Two small motors drive a walking toy. Each needs a gear on its shaft to start the reduction.

- Shaft: 2.0 mm across, knurled, ending 9.5 mm from the motor's face, which is the datum. A boss round the shaft stands 1.6 mm off that face.
- Driven wheel: acetal, 36 teeth, module 0.5, 20° pressure angle, profile shift −0.3. Its teeth lie from 6.7 to 9.2 mm off the face.
- Centre distance 11.5 mm, ratio 3.6:1.
- Speed 7,500 rpm, greased, in a closed case.
- Torque up to about 2 N mm, in either direction, before a clutch further on slips.
- It must not work along the shaft or turn on it.
- 200,000 a year.

A ratio of 3.6 against 36 teeth means ten teeth. So few would be deeply undercut, so the profile is shifted out by 0.3. That matches the wheel's −0.3 and keeps the 11.5 mm centre distance. The tips are 6.2 mm across and the roots 4.1 mm, which leaves 1.1 mm of wall over the shaft.

At 2 N mm the tooth force is only 2 / 2.5 = 0.8 N, so strength doesn't decide the material. Nylon does well because it runs greased against an acetal wheel, and unlike plastics wear each other less.

The gear is injection moulded with a pin gate on its flat end, clear of the teeth. The bore is 1.95 mm, a press fit on the knurled shaft, with a lead-in at the end that goes on first. At 5 mm long and flush with the shaft's tip, it grips well, covers the whole wheel and stays 2.9 mm clear of the motor's boss.

The part in CadQuery (millimetres):

```python
"""Pinion. z is 0 at the shaft's tip and runs toward the motor, whose face lies at z = 9.5."""

import math
import cadquery as cq

TIGHT = 0.05


def step_from(point, length, angle):
    return point[0] + length * math.cos(math.radians(angle)), point[1] + length * math.sin(math.radians(angle))


MODULE, SHIFT, BACKLASH = 0.5, 0.3, 0.12
FAST_TEETH = 10
PINION_T = 5
SHAFT_D = 2


def teeth(count, shift, z0, z1):
    """An involute spur gear with a tooth on +x."""
    pitch = MODULE * count / 2
    base, root, tip = pitch * math.cos(math.radians(20)), pitch + MODULE * (shift - 1.2), pitch + MODULE * (shift + 0.9)
    involute = lambda r: math.tan(math.acos(min(base / r, 1))) - math.acos(min(base / r, 1))
    thick = MODULE * (math.pi / 2 + 2 * shift * math.tan(math.radians(20))) - BACKLASH / 2
    spot = lambda r, k, side: step_from((0, 0), r, 360 * k / count + side * math.degrees(thick / 2 / pitch + involute(pitch) - involute(r)))
    middle = (max(base, root) + tip) / 2
    outline = cq.Workplane("XY", origin=(0, 0, z0)).moveTo(*spot(root, 0, -1))
    for k in range(count):
        if k > 0:
            outline = outline.lineTo(*spot(root, k, -1))
        outline = (
            outline.threePointArc(spot(middle, k, -1), spot(tip, k, -1))
            .lineTo(*spot(tip, k, 1))
            .threePointArc(spot(middle, k, 1), spot(root, k, 1))
        )
    return outline.close().extrude(z1 - z0)


SHAFT_FIT = SHAFT_D - TIGHT
LEAD = 0.2

pinion = (
    teeth(FAST_TEETH, SHIFT, 0, PINION_T)
    .faces(">Z")
    .workplane(origin=(0, 0, PINION_T))
    .cskHole(SHAFT_FIT, SHAFT_FIT + 2 * LEAD, 90)
)

result = pinion
```
